This glossy white face, modelled on a foil shaver's head, must come off a desk robot by hand; 20 a year. From the seam (y = 0, forward negative), centre line and mid-height, it continues a case 58.6 x 29 mm and fits a collar 53.8 x 24.2 mm that projects 6.5 mm, with a 16 x 4.2 mm key tab on top and two hooks at z = -5.2 to 0.7: the right one sprung and drawn in by a button on the case's side, reaching x = 28.2 with its rear face at y = -2, the left reaching x = -28 with its rear face at y = -4.2. It carries a perforated foil 47.6 mm wide, bent to 8 mm radius about y = -22.2, whose two 11 mm legs spread 14° each and have 2.4 mm holes at x = ±13.7, 8 mm along; behind the foil stand a 45 x 15 mm lamp board and lamps reaching y = -24.8.

The outside tapers through seven sections from the case's 58.6 x 29 mm to a nose 51.4 x 3.6 mm at y = -30.3. Such a shape, hollow and undercut by hook pockets, is printed in nylon powder from PA12, nose down, then painted gloss white.

- **Socket:** 54.4 x 24.8 mm and 6.8 mm deep, 0.3 mm clear of the collar all round. A notch for the tab lets the cap go on one way up only.
- **Hooks:** two pockets take them with 0.45 mm play behind. The sprung hook holds by 1.0 mm; with the button pressed, the cap swings off the left one. Less than 1 mm of wall is left outside the pockets, so the hooks cannot be made much longer.
- **Window:** 48 mm wide and open to the front, top and bottom, so the foil's whole curve shows the lamps.
- **Foil:** its legs lie on two faces sloped at 14° and hang on four pegs, 2 mm thick and 1.2 mm high.

Four 3.6 mm square recesses in shallow rounds are there for the shaver's look.

The part in build123d (millimetres):

```python
"""Head cap."""

import math
from build123d import *

CASE_W = 60
CASE_H = 29
WIDEST_Y = 12
SIDE_R = 850
CROWN_R, EDGE_R = 400, 6
LEDGE = 0.6
PLAY = 0.3  # a side, between printed pieces
LEAD_IN = 0.4
TOP = CASE_H / 2
CAP_ROWS = [  # y, half width, half height, crown, corner radius
    (-8, 28.9, 13.9, 0.55, 5.2),
    (-16, 28.1, 12.1, 0.35, 4),
    (-22, 27.4, 9.6, 0.15, 3),
    (-26.5, 26.8, 7, 0.1, 2.2),
    (-29, 26.3, 4.7, 0.1, 1.7),
    (-30.3, 25.7, 1.8, 0.1, 1.2),
]
WINDOW_W, WINDOW_Y, CHEEK_R = 48, -22.2, 0.4
RECESS, RECESS_X, RECESS_Y, RECESS_Z, RECESS_TILT = 3.6, 13.7, -16.8, 10.8, 18
DISH_R, DISH_AT = 6, 0.3  # the shallow round about each recess; its lowest point over the recess's floor
ROOM_X = 26  # half the cap's room at its socket
COLLAR_Y = (-6.5, 2)
COLLAR_INSET = 3
TAB_W = 16
TAB_L = 4.2
TAB_Z = 12.5
FOIL_R = 8
FOIL_Y = -22.2
FOIL_SPREAD, FOIL_LEG = 14, 11  # the flat legs inside the cap
PEG_D, PEG_H, PEG_AT = 2, 1.2, 8  # the foil's pegs, along its legs
ARM_Z = (-5.2, 0.7)
ARM_TIP = -4.6
BARB_X, BARB_Y = 28.2, -2
BARB_PLAY, SLIT = 0.45, 0.5  # behind the two hooks; over and under them
CATCH_X = 28
CATCH_Y = -4.2
FOIL_SEAT_END = FOIL_Y + FOIL_LEG - 1.5
HUNG = (Align.CENTER, Align.CENTER, Align.MAX)


def half_width(y, inset=0):
    """Half the case's width at y."""
    return CASE_W / 2 - SIDE_R + math.sqrt((SIDE_R - inset) ** 2 - (y - WIDEST_Y) ** 2)


COLLAR_X = half_width(0, COLLAR_INSET)


def block(x, y, z, mode=Mode.ADD):
    """A pad or pocket between two x, two y and two z."""
    with Locations((sum(x) / 2, sum(y) / 2, sum(z) / 2)):
        Box(abs(x[1] - x[0]), abs(y[1] - y[0]), abs(z[1] - z[0]), mode=mode)


def across(y):
    """The plane across the case at y; its normal points to the face."""
    return Plane.XZ.offset(-y)


def section(half_w, half_h, crown, corner):
    """A section of the head: crowned above and below, with round corners."""
    sag = crown * (half_w / (half_w - corner)) ** 2
    with BuildSketch() as outline:
        with BuildLine():
            for side in (1, -1):
                ThreePointArc((-half_w, side * (half_h - sag)), (0, side * half_h), (half_w, side * (half_h - sag)))
                Line((side * half_w, sag - half_h), (side * half_w, half_h - sag))
        make_face()
        fillet(outline.vertices(), corner)
    return outline.sketch


def seam_section(inset):
    """The case's section at the cap's seam."""
    half_w, corner = half_width(0, inset), EDGE_R + LEDGE - inset
    return section(half_w, TOP + LEDGE - inset, (half_w - corner) ** 2 / (2 * CROWN_R), corner)


def foil_seat(y):
    """Half the height, at y, between the cap's two faces that the foil's legs lie on."""
    slope = math.radians(FOIL_SPREAD)
    return FOIL_R / math.cos(slope) + (min(y, FOIL_SEAT_END) - FOIL_Y) * math.tan(slope)


def foil_leg(side):
    """The outer face of the foil's upper (1) or lower (-1) leg, about the foil's axis: y along the leg, z outward."""
    return Rot(0, 90 - 90 * side, 0) * Rot(FOIL_SPREAD, 0, 0) * Pos(0, 0, FOIL_R)


def tab_outline(grow=0):
    with BuildSketch() as outline:
        Rectangle(TAB_W + 2 * grow, TAB_L + grow, align=(Align.CENTER, Align.MAX))
        fillet(outline.vertices().group_by(Axis.Y)[0], TAB_L - 0.7 + grow)
    return outline.sketch


socket_y = COLLAR_Y[0] - PLAY
nose = CAP_ROWS[-1][0] - 1
with BuildPart() as room:
    with BuildSketch(Plane.YZ):
        Polygon(*[(y, side * z) for side in (1, -1) for y, z in [*[(y, foil_seat(y)) for y in (-1, FOIL_SEAT_END, WINDOW_Y)], (WINDOW_Y, TOP), (nose, TOP)][::side]], align=None)
    extrude(amount=CASE_W / 2, both=True)
    with BuildSketch():
        Polygon(*[(side * x, y) for side in (1, -1) for x, y in [(WINDOW_W / 2, nose), (WINDOW_W / 2, WINDOW_Y + 2), (ROOM_X, socket_y)][::side]], align=None)
    extrude(amount=TOP, both=True, mode=Mode.INTERSECT)
with BuildPart() as cap:
    with BuildSketch(across(0)):
        add(seam_section(LEDGE))
    for y, *row in CAP_ROWS:
        with BuildSketch(across(y)):
            add(section(*row))
    loft()
    with BuildSketch(across(0)):
        add(seam_section(COLLAR_INSET - PLAY))
    extrude(amount=-socket_y, mode=Mode.SUBTRACT)
    chamfer(cap.faces().sort_by(Axis.Y)[-1].inner_wires()[0].edges(), LEAD_IN)
    add(room.part, mode=Mode.SUBTRACT)
    cheeks = [f for f in cap.faces().filter_by(Axis.X) if abs(abs(f.center().X) - WINDOW_W / 2) < 0.01]
    fillet([e for f in cheeks for e in f.edges() if e.bounding_box().min.Y < WINDOW_Y - 1], CHEEK_R)
    # notch for the grey tab
    extrude(Pos(0, 0, TAB_Z - 1) * tab_outline(PLAY), amount=5, dir=(0, 0, 1), mode=Mode.SUBTRACT)
    # square recesses in shallow rounds, and under them the pegs that the foil hangs on
    for side in (1, -1):
        floor = Plane(Rot(0, 90 - 90 * side, 0) * Pos(0, RECESS_Y, RECESS_Z) * Rot(RECESS_TILT, 0, 0))
        with BuildSketch(floor):
            with GridLocations(2 * RECESS_X, 0, 2, 1):
                RectangleRounded(RECESS, RECESS, 0.6)
        extrude(amount=3, mode=Mode.SUBTRACT)
        with Locations(floor.offset(DISH_AT + DISH_R)):
            with GridLocations(2 * RECESS_X, 0, 2, 1):
                Sphere(DISH_R, mode=Mode.SUBTRACT)
        with Locations(Pos(0, FOIL_Y, 0) * foil_leg(side) * Pos(0, PEG_AT, 0)):
            with GridLocations(2 * RECESS_X, 0, 2, 1):
                Cone(PEG_D / 2 - 0.2, PEG_D / 2, PEG_H, align=HUNG)
    # pockets for the release arm's barb and the tongue's hook
    for side, x, y in ((1, BARB_X, (ARM_TIP - PLAY, BARB_Y + BARB_PLAY)), (-1, CATCH_X, (socket_y, CATCH_Y + BARB_PLAY))):
        block((side * COLLAR_X, side * (x + 0.15)), y, (ARM_Z[0] - SLIT, ARM_Z[1] + SLIT), Mode.SUBTRACT)

result = cap.part
```
